An AC magnet lets go for an instant twice in each cycle unless part of its pole flux is delayed. This part does that on one outer pole of a contactor's core.
- The pole face measures 8 x 16 mm. A slot runs along its 16 mm length, 2 mm deep, 1.7 mm wide at the mouth and 2.2 mm at the floor.
- The part must encircle the 4.4 mm of pole between the slot and the pole's outer face.
- Nothing may stand above the pole face, which the armature strikes at every closing.
- Outside the pole, 3 mm is free all round.
- It carries a steady induced current and about 1.25 W of loss, and must not work loose under the blows.
- Two per contactor: 600,000 a year.

The delay comes from current in a closed loop of low resistance, so the part is a one-piece copper ring with no joint. It is blanked from 1.5 mm strip with bars 1.5 mm wide, which gives 2.25 mm² all the way round.

The eye is 4.6 x 16.6 mm. It clears the 4.4 mm of pole by 0.1 mm a side and the ends of the stack by 0.3 mm.

The inner bar drops through the 1.7 mm mouth with 0.1 mm a side and is then staked down. Its 1.5 mm square section flattens to 1.1 mm high and fills the wider floor of the slot, so the blows can't shake it out. The staked bar ends 0.9 mm below the pole face and the other bars 0.5 mm below it, out of the armature's reach.

CAD program (build123d, mm):

```python
"""Shading ring. Its inner bar is staked down until it fills the dovetail in the pole"""

from build123d import *

STACK = 16
YOKE = 7.5
POLE_Z = 31
RING_T, RING_Z, SHADED, SLOT_W, SLOT_FLARE, STAKED_T = 1.5, 29, 4.4, 1.7, 0.25, 1.1
UP = (Align.CENTER, Align.CENTER, Align.MIN)
CUT = Mode.SUBTRACT


def slab(width, y0, y1, z0, z1, mode=Mode.ADD):
    """A box centred across x, between limits in y and z."""
    with Locations((0, (y0 + y1) / 2, z0)):
        Box(width, y1 - y0, z1 - z0, align=UP, mode=mode)


def symmetric(half):
    """Corners (u, v, radius) of an outline, from those of its right half."""
    return half + [(-u, v, r) for u, v, r in reversed(half)]


def rounded(width, height, radius):
    return symmetric([(width / 2, -height / 2, radius), (width / 2, height / 2, radius)])


def outline(corners):
    with BuildSketch() as face:
        Polygon(*[c[:2] for c in corners], align=None)
        for u, v, radius in corners:
            if radius:
                fillet(face.vertices().sort_by_distance((u, v, 0))[0], radius)
    return face.sketch


RING = rounded(SHADED + SLOT_W + RING_T, STACK + 0.6 + 2 * RING_T, 1)
RING_EYE = rounded(SHADED + SLOT_W - RING_T, STACK + 0.6, 0.3)
RING_SLOT = symmetric([(SLOT_W / 2 + SLOT_FLARE, 0, 0), (SLOT_W / 2, POLE_Z - RING_Z, 0), (SLOT_W / 2, YOKE, 0)])


def make_flat(corners, thickness, eye=None):
    with BuildPart() as flat:
        with BuildSketch():
            add(outline(corners))
            if eye:
                add(outline(eye), mode=CUT)
        extrude(amount=thickness)
    return flat.part


staked = True

with BuildPart() as ring:
    add(make_flat(RING, RING_T, RING_EYE))
    if staked:
        bar = Pos(-(SHADED + SLOT_W) / 2, 0)
        extrude(Plane.XZ * bar * outline(RING_SLOT), amount=STACK / 2, both=True)
        with Locations(bar):
            slab(2 * SLOT_W, -STACK / 2, STACK / 2, STAKED_T, YOKE, CUT)

result = ring.part
```
